This shaft carries the tool drive along the inside of a robot's forearm, through a tube shaft of 20 mm bore. Measure from the rear face of the gear at its elbow end. The gear, 22 long with a 15 mm bore and a 5 mm key, must be held both ways. A needle bearing without an inner ring follows at 26 to 38, and a lip seal at 39 to 43. The tube ends at 667, its bore widened to 24 mm from 664 on. At the far end a 15 × 28 × 7 ball bearing at 667 to 674 locates the shaft; then comes a coupling, fixed by a 4 mm cross pin at 683, with room for the shaft up to 693. Behind the gear there is a wall at -9. Peak torque is 14 N·m, reversing, and speed reaches 2,625 rpm. 300 a year.

Everything on this shaft has a 15 mm bore, and needles and a seal run directly on it. Ready-ground, hardened shafting gives that surface along the whole length, so it is sawn to 695 mm and never turned.

With no shoulders, rings in ground grooves locate the parts: one each side of the gear, and one behind the ball bearing. A milled keyway, 3 deep, drives the gear. The cross hole for the coupling's pin is the weakest section: 14,000/513 = 27 MPa in torsion.

Whirling matters more. Between bearing centres the span is 638 mm, and a plain 15 mm steel bar supported there has its first critical speed near 4,400 rpm, 1.7 times the working speed. Over its length the shaft twists about 1.4° at peak torque. Both ends have a slender taper, 1.5 long, to lead bearings and seal on. The taper does not save the seal's lip from the edges of the ring grooves and the keyway: a thin fitting sleeve must cover them as they pass, and the needle bearing is pressed in once the sleeve is off.

CAD program (FreeCAD, mm):

```python
"""J6 shaft, along z. The gear's rear face, the brief's datum, lies at z = 133; negative places count back from z = FOREARM."""

import FreeCAD as App
import Part
from FreeCAD import Vector

FOREARM = 1010
J6_GEAR_Z1 = 22
CORE_SEAT = -210

CORE_SHAFT = 15
CORE_KEY = (5, 5, 3, 14)
J6_GEAR_SEAT = 133
J6_SPLINE_Z0 = -182
CORE_SHAFT_ENDS = (130, FOREARM + J6_SPLINE_Z0 - 3)
SHAFT_LEAD = (0.35, 1.5)  # 13 degrees
CORE_CLIP = (14.3, 19.5, 1)
CLIP_PLAY = 0.05
CORE_CLIPS_AT = J6_GEAR_SEAT - CORE_CLIP[2], J6_GEAR_SEAT + J6_GEAR_Z1, FOREARM + CORE_SEAT - CORE_CLIP[2]
CORE_KEYS_AT = (J6_GEAR_SEAT + 11,)
COUPLING_PIN, COUPLING_PIN_AT = (4, 20), CORE_SEAT + 16  # ISO 2338


def key_seat_length(key):
    """A square-ended key lies between the keyway's round ends."""
    return key[3] + key[0]


def key_seats(shape, shaft, key, places):
    """End-milled keyways on +x."""
    x, r = shaft / 2 - key[2], key[0] / 2
    for z in places:
        h = key_seat_length(key) / 2 - r
        a, b = Vector(x, -r, z - h), Vector(x, r, z - h)
        c, d = Vector(x, r, z + h), Vector(x, -r, z + h)
        slot = Part.Wire([
            Part.Arc(a, Vector(x, 0, z - h - r), b).toShape(),
            Part.LineSegment(b, c).toShape(),
            Part.Arc(c, Vector(x, 0, z + h + r), d).toShape(),
            Part.LineSegment(d, a).toShape(),
        ])
        shape = shape.cut(Part.Face(slot).extrude(Vector(key[2] + 1, 0, 0)))
    return shape


def long_shaft(d, ends, clip, clips_at):
    r, (drop, lead) = d / 2, SHAFT_LEAD
    points = [(0, ends[0]), (r - drop, ends[0]), (r, ends[0] + lead)]
    for z in clips_at:
        z0, z1 = z - CLIP_PLAY, z + clip[2] + CLIP_PLAY
        points += [(r, z0), (clip[0] / 2, z0), (clip[0] / 2, z1), (r, z1)]
    points += [(r, ends[1] - lead), (r - drop, ends[1]), (0, ends[1])]
    profile = Part.makePolygon([Vector(x, 0, z) for x, z in points + points[:1]])
    return Part.Face(profile).revolve(Vector(0, 0, 0), Vector(0, 0, 1), 360)


shaft = long_shaft(CORE_SHAFT, CORE_SHAFT_ENDS, CORE_CLIP, CORE_CLIPS_AT)
shaft = key_seats(shaft, CORE_SHAFT, CORE_KEY, CORE_KEYS_AT)
pin_hole = Part.makeCylinder(COUPLING_PIN[0] / 2, CORE_SHAFT + 2,
                             Vector(-CORE_SHAFT / 2 - 1, 0, FOREARM + COUPLING_PIN_AT), Vector(1, 0, 0))

result = shaft.cut(pin_hole)
Part.show(result)
```
